Design the front ring of a nominal size 100 pressure gauge. It holds the glass and comes off undamaged every two years.

Depths are behind the glass's front face. The foam-backed glass is 95 mm across, the scale 81 mm and the plastic ring behind it 98.6 mm. At nine o'clock the ring's edge is cut away over 8 mm, down to 47.7 mm from the centre. The case is 98.5 mm across and 0.8 mm thick, and starts at 13.0 mm. It has 1.7 mm pilot holes for 2.2 mm screws at twelve and four o'clock, 16.5 mm back, and at nine a slot 8 mm long and 3 mm wide, 16.65 mm back.

The 21 mm stem leaves downwards at 29.0 mm. A sealing lug at 24.2 mm, near half past four, stays uncovered. The front must hold with the upper screw out.

No gap may pass a 1 mm probe. People push the top edge backwards with 100 N. Dry rooms; 200,000 a year.

A shallow round cup is press work: 0.5 mm mild steel, drawn, pierced and painted black, which is enough in dry rooms.

It is 100 mm across, so its 99 mm bore leaves 0.25 mm a side over the case: room for paint, but not for the probe. The 89 mm opening shows the whole scale and laps the glass by 3 mm. At 22 mm deep it covers the case by 8.5 mm and stops 2.7 mm before the lug.

At nine o'clock a strap 2.5 mm wide is lanced inwards by 1.2 mm. It reaches through the case's wall in the slot, with 0.1 mm of play in front and 0.4 mm behind. Hook and lower screw hold with the upper one out.

If the top screw took the whole push, its 2.4 mm hole would see 100 / (2.2 × 0.5) = 91 MPa, which the steel bears. A notch of 11.3 mm radius clears the stem by 0.8 mm.

The model, in build123d:

```python
"""Bezel. A strap lanced inward from the skirt hooks into the case's slot; the bezel swings shut on it.

z = 0 is the bezel's front face, 0.5 mm in front of the glass's, and +Z points to the viewer.
Sizes ending in _W are measured forward from the gauge's back, which lies DEPTH behind that face.
"""

from build123d import *

DEPTH = 45
STEM_W = 15.5
STEM_HOLE, STEM_ANGLE = 22.6, -90
BEZEL_D, BEZEL_T, BEZEL_R, BEZEL_H, OPENING_D = 100, 0.5, 2, 22, 89
SCREW_W = 28
SCREW_ANGLES = (90, -30)
SCREW_HOLE = 2.4
HOOK_ANGLE = 180
HOOK_H = 1.2
HOOK_R = 6
HOOK_WIDTH = 2.5
BEZEL_HOLES = [(SCREW_HOLE, angle, SCREW_W - DEPTH) for angle in SCREW_ANGLES]
DIAL_D = 93
ON_BASE = (Align.CENTER, Align.CENTER, Align.MIN)


def polar(radius, angle, z=0):
    return Vector(radius, 0, z).rotate(Axis.Z, angle)


def rod(diameter, length, z=0, mode=Mode.ADD):
    """A round feature on the Z axis of the piece being built, from z upward."""
    with Locations((0, 0, z)):
        Cylinder(diameter / 2, length, align=ON_BASE, mode=mode)


def pierce_wall(holes):
    """Radial holes through the wall of the case or bezel being built."""
    for diameter, angle, depth in holes:
        with Locations(Rot(Z=angle) * Pos(DIAL_D / 2, 0, depth) * Rot(Y=90)):
            rod(diameter, BEZEL_D - DIAL_D, mode=Mode.SUBTRACT)


def bezel_form(height):
    """The bezel's outside: its front face lies on z = 0, the skirt below."""
    with BuildPart() as form:
        rod(BEZEL_D, height, -height)
        fillet(form.edges().sort_by(Axis.Z)[-1], BEZEL_R)
    return form.part


def drawn_bezel():
    with BuildPart() as bezel:
        add(bezel_form(BEZEL_H))
        offset(amount=-BEZEL_T, openings=bezel.faces().sort_by(Axis.Z)[0])
        Hole(OPENING_D / 2)
        pierce_wall([*BEZEL_HOLES, (STEM_HOLE, STEM_ANGLE, STEM_W - DEPTH)])
    return bezel.part


drawn, punch = drawn_bezel(), polar(BEZEL_D / 2 - HOOK_H + HOOK_R, HOOK_ANGLE)
rear = SCREW_W - DEPTH - HOOK_WIDTH / 2
with BuildPart() as bezel:
    add(drawn)
    with BuildSketch(Plane.XY.offset(rear)):
        with Locations(punch):
            Circle(HOOK_R + BEZEL_T)
        Circle(BEZEL_D / 2, mode=Mode.INTERSECT)
    extrude(amount=HOOK_WIDTH)
    with Locations(punch):
        rod(2 * HOOK_R, HOOK_WIDTH, rear, Mode.SUBTRACT)

result = bezel.part
```
